- Structural body of a 3.5-inch drive tray; 200,000 a year; at most three tool slides, no welding.
- Datum, mm: drive centreline x = 0, front y = 0, underside z = 0.
- Bay: walls at x = -53.65 and 52.85; guides 25.4 high.
- Drive: 101.6 wide, base z = 1.5, connector end y = 193. Side holes from that end: 6-32 at 28.5 and 130.1, 6.35 up. A 2.5-inch drive can take its place against the right rail, with base and connector end alike: M3 at 14 and 90.6, 3 up.
- Floor: 0.5 sheet under the drive, holes 2.4 at (±47, 24), (±47, 97), (-47, 160), (44.5, 187.6).
- Handle: 2.7 pin at (46.8, 2.2), 650 N; stopped open at 60 degrees; occupies z 0-2.5, 6.7-18.3, 22.5-25.
- Sliding catch: 17.5 x 11.7 x 3.4, travel 1.7, behind a button at x = -40.5.
- Left side: two light guides 2 x 1.1, rear ends at z = 13.85 and 17.15.
- Sprung earthing leaves, 0.1 thick, on top and sides. Pairs of 2 mm rivets hold the side leaves at y = 25 (left and right) and 130 (right), and two clips over the light guides at y = 105 and 185.
- Front cover: screws at (x, z) = (-26.3, 20.6), (35.3, 12.5).
- Passes 0.55 l/s of air; conducts.

The piece has to combine thin rails with a strong pivot, a catch channel and light grooves. Without welding, one zinc die casting does this best. A passivated surface keeps it conductive.

The drive sits off centre, so the rails are 2.45 thick on the left and 1.65 on the right at their feet. Draft of 0.5 degrees opens the well from 101.9 to 102.3. The thicker left rail takes grooves 1.45 deep. Only 0.65 mm is left where the rivet channels cross them, so filling there must be proved.

Ledges 1 mm thick carry the floor, widening to pads round six cast pegs. Each peg is 2 mm at its foot and spreads cold into its hole.

Two lugs about 2.3 thick hold the pin between the handle's ears and tails. At 325 N each, the bearing pressure is 325 / (2.7 x 2.3) = 52 MPa.

The cross member is hollow, with 34 air holes of 4.5 x 4.2 in its back wall. The rails' rear tips taper to find the guides.

The part in FreeCAD (millimetres):

```python
"""Frame. Zinc die casting: two rails, the vented cross member and the lever's knuckle."""

from math import atan2, cos, radians, sin, tan

import FreeCAD as App
import Part
from FreeCAD import Vector

LARGE_HOLES = (28.5, 130.1)
LARGE_HOLE_Z = 6.35
SMALL_HOLES = (14, 90.6)
SMALL_HOLE_Z = 3
LEFT, RIGHT, END, HEIGHT, INSIDE = -53.4, 52.6, 193, 25, 101.9
MID = HEIGHT / 2
BEAM, WALL = 18, 1.5  # the cross member's depth and wall
DRAFT, CORE_DRAFT, CORE_R, EDGE_R = 0.5, 1.5, 1, 0.4
PLAY, GAP = 0.2, 0.5  # a running fit, and room between things that don't touch
LEDGE_W, LEDGE_T, FLOOR_T = 1.5, 1, 0.5
BASE = LEDGE_T + FLOOR_T  # where a drive's base lies
TAPER_L, TAPER_H, TAPER_W, LEAD_IN = 20, 9, 0.5, 2
PIVOT_BAY = [(41.2, 0), (41.4, 6), (46.4, 12.8), (RIGHT, 12.8), (RIGHT, 0)]
GRILLE_X, GRILLE_HOLE, GRILLE_PITCH, GRILLE_COUNT = 3.5, (4.5, 4.2), (5.7, 5.4), (9, 4)
GRILLE_CLOSED = [(2, 1), (3, 1)]  # column and row of the places without a hole
LARGE_HOLE, LARGE_SINK, SMALL_HOLE, SMALL_SINK = 3.8, 6.3, 3.3, 5.7  # all heads lie under the rails' faces
SEAT = 0.35  # the depth of the seats for contacts and clips
EYELET_T = 0.2
EYELET_CHANNEL = (4.4, 21.5)
LEAF_HOLE, LEAF_EYELETS = 2.1, (-5, 5)  # in contacts, clips and rails
PAD_X, PEG_HOLE, FLOOR_SINK, PAD, TIP_PAD = 47, 2.4, 3, (9, 7), (16, 4)
SIDE_STAKES = [(-PAD_X, 24), (PAD_X, 24), (-PAD_X, 97), (PAD_X, 97), (-PAD_X, 160)]
TIP_STAKE = (44.5, 187.6)  # ties the right rail's tip to the floor; its head is flush and bare
FLOOR_STAKES = [*SIDE_STAKES, TIP_STAKE]
KNUCKLE_X, KNUCKLE_H, KNUCKLE_NOSE = 40.5, 16.4, [(42.3, 0), (43.6, -1.3), (49, -1.3)]  # carries the pivot pin
CELL_X, CELL_H, CELL_MOUTH, CRADLE_H = (42.1, 50.8), 12, 4.5, 2.2  # its hollow, for the lever's tails and spring
FLOOR_HALF = 50
FLOOR_REAR = 190
FLOOR_R = 1.5
FINGERS = 11
FINGER_X = -51.8
FINGER_PITCH = 8.2
FINGER_NOTCH = 1.8
CONTACT_W = 16
CONTACT_ROOT = 6
CONTACT_SPAN = 17
CONTACT_RISE = 2
CONTACT_SEATS = [(LEFT, 22), (RIGHT, 22), (RIGHT, 127)]
LIGHT_X = -50
LIGHT_PITCH = 3.3
LIGHT_Z = (MID - LIGHT_PITCH / 2, MID + LIGHT_PITCH / 2)
PIPE_W = 2
PIPE_T = 1.1
PIPE_DEPTH = SEAT + PIPE_T  # of their grooves
PIPE_UP_Y = (32, 42)
PIPE_RISE = 3
PIPE_BEND = 20
CLIP, CLIP_Y, CLIP_Z = (5, 15), (105, 185), MID + PIPE_RISE
EYELET_PAIRS = [(x, y + CONTACT_ROOT / 2, MID) for x, y in CONTACT_SEATS] + [(LEFT, y, CLIP_Z) for y in CLIP_Y]
EYELETS = [(x, y, z + v) for x, y, z in EYELET_PAIRS for v in LEAF_EYELETS]
BEZEL_SCREWS = [(-26.3, 20.6), (35.3, MID)]
SCREW_HOLE = 2.4
COVER_X = 39.6
PIVOT, OPEN = (46.8, 2.2), 60  # the lever's pin in x and y, and how far the lever opens, in degrees
LEVER_BACK = -3
PIN_HOLE = 2.8
TORSION_WIRE = 0.8
TORSION_R = 2.5
BUTTON_X = -40.5
STROKE = 3
WEDGE_TIP = 1.2
FIN = (1.2, 5.8)
CATCH_X = (-44.6, -29.6)
CATCH_D = 11.8
CATCH_STOP_Y = 6
CHANNEL_X, CHANNEL_H, HOUSING_H, HOUSING_CORE = (-47.3, -29.5), 4.2, 8.2, 2


def slope(angle):
    return tan(radians(angle))


def prism(x0, x1, z0, z1, y0, y1, draft):
    """A block that narrows by the draft on its way from y0 to y1; a negative draft widens it."""
    inset = (y1 - y0) * slope(draft)
    return Part.makeWedge(x0, y0, z0, z0 + inset, x0 + inset, x1, y1, z1, z1 - inset, x1 - inset)


def rounded_prism(x0, x1, z0, z1, y0, y1, draft, radius):
    """A prism with round corners, whose radius shrinks with the draft."""
    corners = [
        (x1 - radius, z1 - radius),
        (x0 + radius, z1 - radius),
        (x0 + radius, z0 + radius),
        (x1 - radius, z0 + radius),
    ]
    wires = []
    for y, r in ((y0, radius), (y1, radius - (y1 - y0) * slope(draft))):
        arcs = [
            [Vector(x + r * cos(radians(90 * i + a)), y, z + r * sin(radians(90 * i + a))) for a in (0, 45, 90)]
            for i, (x, z) in enumerate(corners)
        ]
        edges = []
        for arc, following in zip(arcs, arcs[1:] + arcs[:1]):
            edges.append(Part.Arc(*arc).toShape())
            edges.append(Part.LineSegment(arc[2], following[0]).toShape())
        wires.append(Part.Wire(edges))
    return Part.makeLoft(wires, True, True)


def pit(x0, x1, y0, y1, depth):
    """A block that narrows by the draft on its way down from the top."""
    block = prism(x0, x1, y0, y1, 0, depth, DRAFT)
    return block.rotated(Vector(0, 0, 0), Vector(1, 0, 0), -90).translated(Vector(0, 0, HEIGHT))


def plate(points):
    """An outline in x and y, extruded to the full height."""
    outline = [Vector(x, y, 0) for x, y in points]
    return Part.Face(Part.makePolygon(outline + outline[:1])).extrude(Vector(0, 0, HEIGHT))


def bar(points, start, end):
    """An outline in y and z, extruded along x."""
    outline = [Vector(start, y, z) for y, z in points]
    return Part.Face(Part.makePolygon(outline + outline[:1])).extrude(Vector(end - start, 0, 0))


def floor_pad(x, y, width, length):
    box = Part.makeBox(width, length, LEDGE_T, Vector(x - width / 2, y - length / 2, 0))
    upright = [e for e in box.Edges if abs(e.Vertexes[0].Z - e.Vertexes[1].Z) > LEDGE_T / 2]
    return box.makeFillet(FLOOR_R, upright)


def centred(height):
    return MID - height / 2, MID + height / 2


def inward(x):
    return 1 if x < 0 else -1


def seat(x, y0, y1, z0, z1):
    """A shallow recess in a rail's outside."""
    return Part.makeBox(SEAT, y1 - y0, z1 - z0, Vector(min(x, x + inward(x) * SEAT), y0, z0))


def countersunk(x, y, z, hole, sink):
    """The tools for a countersunk hole from a rail's outside."""
    place, direction = Vector(x, y, z), Vector(inward(x), 0, 0)
    return [
        Part.makeCylinder(hole / 2, 2 * WALL, place, direction),
        Part.makeCone(sink / 2, 0, sink / 2, place, direction),
    ]


def pipe_side(z, width, start, end, depth=0):
    """A light pipe's groove from the side, about the height of its front end, at a depth under the rail's outside."""
    angle = atan2(PIPE_RISE, PIPE_UP_Y[1] - PIPE_UP_Y[0])
    bend = PIPE_BEND + width / 2
    reach = bend * tan(angle / 2)  # from a corner to the ends of its bend
    inset = depth * slope(2 * CORE_DRAFT)

    def edge(h):
        return [
            (start + inset, h),
            *[(PIPE_UP_Y[0] - reach + (bend - h) * sin(a), bend - (bend - h) * cos(a)) for a in (0, angle / 2, angle)],
            *[
                (PIPE_UP_Y[1] + reach - (bend + h) * sin(a), PIPE_RISE - bend + (bend + h) * cos(a))
                for a in (angle, angle / 2, 0)
            ],
            (end - inset, PIPE_RISE + h),
        ]

    low, high = [
        [Vector(LEFT + depth, y, z + v) for y, v in points]
        for points in (edge(inset - width / 2), edge(width / 2 - inset)[::-1])
    ]
    curves = []
    for p, following in ((low, high), (high, low)):
        curves += [
            Part.LineSegment(p[0], p[1]),
            Part.Arc(p[1], p[2], p[3]),
            Part.LineSegment(p[3], p[4]),
            Part.Arc(p[4], p[5], p[6]),
            Part.LineSegment(p[6], p[7]),
            Part.LineSegment(p[7], following[0]),
        ]
    return Part.Wire([c.toShape() for c in curves])


def beam_back(z):
    return BEAM - (z - LEDGE_T) * slope(DRAFT)


def floor_peg():
    """Spread flush into the floor's countersink."""
    sink = (FLOOR_SINK - PEG_HOLE) / 2
    shank = Part.makeCylinder(PEG_HOLE / 2, FLOOR_T - sink)
    return shank.fuse(Part.makeCone(PEG_HOLE / 2, FLOOR_SINK / 2, sink, Vector(0, 0, FLOOR_T - sink)))


def knuckle_corner():
    """Where the face that clears the open lever meets the knuckle's side."""
    reach = PIVOT[1] - LEVER_BACK - PLAY
    x, y = PIVOT[0] + reach * sin(radians(OPEN)), PIVOT[1] - reach * cos(radians(OPEN))
    return RIGHT - SEAT, y + (RIGHT - SEAT - x) * slope(OPEN)


def knuckle():
    """Two lugs for the pivot pin. The wall at their left stops the lever's tails; a rib between them cradles its spring."""
    front, back, (side, corner) = KNUCKLE_NOSE[-1][1], BEAM - WALL, knuckle_corner()
    cradle = 2 * TORSION_R + TORSION_WIRE + 2 * PLAY
    x, y, z, r = PIVOT[0], PIVOT[1], MID - CRADLE_H, cradle / 2
    left, right = Vector(x - r, y, z), Vector(x + r, y, z)
    round_end = Part.Arc(left, Vector(x, y + r, z), right).toShape()
    sides = Part.makePolygon([right, Vector(x + r, y - cradle, z), Vector(x - r, y - cradle, z), left])
    spring = Part.Face(Part.Wire([round_end, *sides.Edges])).extrude(Vector(0, 0, 2 * CRADLE_H))
    return (
        plate([(COVER_X, back), (COVER_X, 0), *KNUCKLE_NOSE, (side, corner), (side, back)])
        .common(prism(KNUCKLE_X, RIGHT, *centred(KNUCKLE_H), front, back, -1.5 * DRAFT))
        .cut(prism(*CELL_X, *centred(CELL_H), front, back, CORE_DRAFT))
        .cut(prism(PIVOT[0], RIGHT, *centred(CELL_H), front, CELL_MOUTH, CORE_DRAFT))
        .fuse(prism(CELL_X[0] - GAP, CELL_X[1] + GAP, *centred(CRADLE_H), PIVOT[1] - 2 * GAP, back, -CORE_DRAFT))
        .cut(spring)
    )


frame = plate(
    [(LEFT, 0), (RIGHT, 0), (RIGHT, END - TAPER_L), (RIGHT - TAPER_W, END), (LEFT + TAPER_W, END), (LEFT, END - LEAD_IN)]
)

# the room between the rails, from the ledges up, with a shallow channel for the rims of each pair of eyelets
mouth = INSIDE + 2 * (BEAM - beam_back(HEIGHT))
well = pit(-mouth / 2, mouth / 2, beam_back(HEIGHT), beam_back(HEIGHT) + END, HEIGHT - LEDGE_T)
channels = []
for x, y, _ in EYELET_PAIRS:
    middle, half = -inward(x) * (mouth / 2 - WALL), WALL + EYELET_T
    channels.append(
        pit(middle - half, middle + half, y - EYELET_CHANNEL[0] / 2, y + EYELET_CHANNEL[0] / 2, EYELET_CHANNEL[1])
    )
frame = frame.cut(well).cut(channels)
beam_edge = Vector(0, beam_back(HEIGHT), HEIGHT)
frame = frame.makeChamfer(EDGE_R, [min(frame.Edges, key=lambda e: (e.CenterOfMass - beam_edge).Length)])

# ledges and pads under the floor
pads = [floor_pad(x, y, *PAD) for x, y in [*SIDE_STAKES, (-PAD_X, FLOOR_REAR - PAD[1] / 2)]]
tip_pad = floor_pad(FLOOR_HALF, TIP_STAKE[1], *TIP_PAD)
opening = Part.makeBox(
    INSIDE - 2 * LEDGE_W,
    END - BEAM - LEDGE_W,
    LEDGE_T,
    Vector(LEDGE_W - INSIDE / 2, BEAM + LEDGE_W, 0),
).cut([*pads, tip_pad])
frame = frame.cut(opening)

# tapered tips
for tip in (
    [(END - LEAD_IN, 0), (END, 0), (END, LEAD_IN)],
    [(END - LEAD_IN / 2, HEIGHT), (END, HEIGHT), (END, HEIGHT - LEAD_IN / 2)],
):
    frame = frame.cut(bar(tip, LEFT, -LEFT))
frame = frame.cut(bar([(END - TAPER_L, HEIGHT), (END, HEIGHT), (END, HEIGHT - TAPER_H)], 0, RIGHT))

# the hollow of the cross member, with the catch's housing and stop, and the slot for the button's fin
back = BEAM - WALL
stop = CATCH_X[1] - CATCH_STOP_Y * slope(CORE_DRAFT)  # the catch's right end rests on it
hollow = rounded_prism(LEFT + SEAT + WALL, INSIDE / 2, WALL, HEIGHT - WALL, 0, back, CORE_DRAFT, CORE_R)
hollow = hollow.makeFillet(EDGE_R, [e for e in hollow.Edges if all(abs(v.Y - back) < 1e-5 for v in e.Vertexes)])
frame = (
    frame.cut(hollow)
    .fuse(prism(LEFT + WALL, CHANNEL_X[1], *centred(HOUSING_H), 0, back, -CORE_DRAFT))
    .cut(prism(CHANNEL_X[0], CHANNEL_X[1] + WALL, *centred(CHANNEL_H), 0, CATCH_D + PLAY / 2, CORE_DRAFT))
    .fuse(prism(stop, stop + WALL, *centred(CHANNEL_H + WALL), CATCH_STOP_Y, back, -CORE_DRAFT))
    .cut(
        prism(
            BUTTON_X - FIN[0] / 2 - PLAY,
            BUTTON_X + FIN[0] / 2 + PLAY / 2,
            *centred(FIN[1] + 2 * PLAY),
            0,
            WEDGE_TIP + STROKE + GAP,
            CORE_DRAFT,
        )
    )
)
cell = (CHANNEL_X[1] - CHANNEL_X[0]) / 3
for x in [CHANNEL_X[0] + GAP + i * cell for i in range(3)]:
    frame = frame.cut(prism(x, x + cell - WALL, *centred(HOUSING_CORE), CATCH_D, back, CORE_DRAFT))
frame = frame.cut(plate(PIVOT_BAY))
frame = frame.fuse(knuckle()).removeSplitter()
frame = frame.cut(Part.makeCylinder(PIN_HOLE / 2, HEIGHT, Vector(*PIVOT, 0)))
columns, rows = GRILLE_COUNT
grille = []
for i in range(columns):
    for j in range(rows):
        if (i, j) not in GRILLE_CLOSED:
            x = GRILLE_X + (i - (columns - 1) / 2) * GRILLE_PITCH[0]
            z = MID + (j - (rows - 1) / 2) * GRILLE_PITCH[1]
            grille.append(
                rounded_prism(
                    x - GRILLE_HOLE[0] / 2,
                    x + GRILLE_HOLE[0] / 2,
                    z - GRILLE_HOLE[1] / 2,
                    z + GRILLE_HOLE[1] / 2,
                    back,
                    BEAM,
                    CORE_DRAFT,
                    CORE_R,
                )
            )
screw_r = (SCREW_HOLE + PLAY) / 2
screws = [
    Part.makeCone(screw_r, screw_r - WALL * slope(CORE_DRAFT), WALL, Vector(x, back, z), Vector(0, 1, 0))
    for x, z in BEZEL_SCREWS
]
frame = frame.cut(grille).cut(screws)

# notches for the hooked fingers
notch_h = WALL + CORE_R + PLAY
frame = frame.cut(
    [
        Part.makeBox(
            FINGER_PITCH - 2 * PLAY,
            FINGER_NOTCH,
            notch_h,
            Vector(FINGER_X + i * FINGER_PITCH + PLAY, 0, HEIGHT - notch_h),
        )
        for i in range(0, FINGERS, 2)
    ]
)

# grooves for the light pipes
groove = PIPE_W + 1.5 * PLAY
for z in LIGHT_Z:
    sections = [pipe_side(z, groove, 0, END + GAP, depth) for depth in (0, PIPE_DEPTH)]
    frame = frame.cut(Part.makeLoft(sections, True, True))
light_slot = prism(
    -back, WALL, *centred(LIGHT_PITCH + groove + 3 * PLAY), 0, LIGHT_X + groove / 2 - LEFT, 2 * CORE_DRAFT
)
frame = frame.cut(light_slot.rotated(Vector(0, 0, 0), Vector(0, 0, 1), -90).translated(Vector(LEFT, 0, 0)))

# seats of the side contacts and pipe clips, holes for their eyelets, and countersunk holes for the drives
for x, y in CONTACT_SEATS:
    front, rear = y - CONTACT_SPAN - CONTACT_RISE, y + CONTACT_ROOT + GAP
    frame = frame.cut(seat(x, front, rear, *centred(CONTACT_W + 2 * GAP)))
for y in CLIP_Y:
    half_w, half_h = CLIP[0] / 2 + GAP, CLIP[1] / 2 + GAP
    frame = frame.cut(seat(LEFT, y - half_w, y + half_w, CLIP_Z - half_h, CLIP_Z + half_h))
frame = frame.cut(
    [Part.makeCylinder(LEAF_HOLE / 2, 2 * WALL, Vector(x, y, z), Vector(inward(x), 0, 0)) for x, y, z in EYELETS]
)
for rail in (LEFT, RIGHT):
    for y in LARGE_HOLES:
        frame = frame.cut(countersunk(rail, END - y, BASE + LARGE_HOLE_Z, LARGE_HOLE, LARGE_SINK))
for y in SMALL_HOLES:
    frame = frame.cut(countersunk(RIGHT, END - y, BASE + SMALL_HOLE_Z, SMALL_HOLE, SMALL_SINK))

# pegs for the floor
peg = floor_peg()
for x, y in FLOOR_STAKES:
    frame = frame.fuse(peg.translated(Vector(x, y, LEDGE_T)))

result = frame.removeSplitter()
Part.show(result)
```
